Three light levers in a clockwork rover each need a point for a coil spring to pull on. The lever is a plate of 3.04 or 4.76 mm with a 5.97 mm hole. The spring's line lies 11.2 mm from the plate's far face, on the side where the peg stands out. The spring is of 0.8 mm wire, 8 mm outside, hooks on with a full loop and pulls with about 3 N. The levers swing by up to 6 degrees either way, two of them thousands of times a day, so the loop rocks on its seat without lubricant at 462 °C. On the free side a deck plate lies 26 mm from the far face of the thicker lever; nothing else limits the length. Six a year.

One peg serves all three levers, because the spring's line is measured from the plate's far face whatever the thickness.

The loop is 8 − 2 × 0.8 = 6.4 mm inside, so it slips over a 6 mm peg. It then drops into a groove 2 mm wide and 0.9 deep, which sinks the 0.8 mm wire below the surface and leaves it room to rock. The neck is 4.2 mm. At 3 N, about 8 mm out from the thinner plate, the 6 mm shank sees 1.2 MPa at the plate and the neck less, so wear matters and strength doesn't. That is why I turn it from stainless 420, harden it and grind it.

The peg is pressed into the lever with 0.03 mm of interference and needs no head. It is 20 mm long, which leaves 6 mm to the deck plate under the thicker lever.

The part in OpenSCAD (millimetres):

```openscad
// Lever peg.

$fn = 96;

d = 6;
length = 20;
at = 11.2;     // middle of the groove
width = 2;
depth = 0.9;
edge = 0.4;

// Half section of a turned piece. The ends get a lead-in, but not the groove,
// whose sides are too short for it.
module profile() {
    polygon([
        [0, 0],
        [d / 2 - edge, 0],
        [d / 2, edge],
        [d / 2, at - width / 2],
        [d / 2 - depth, at - width / 2],
        [d / 2 - depth, at + width / 2],
        [d / 2, at + width / 2],
        [d / 2, length - edge],
        [d / 2 - edge, length],
        [0, length]
    ]);
}

rotate_extrude() profile();
```
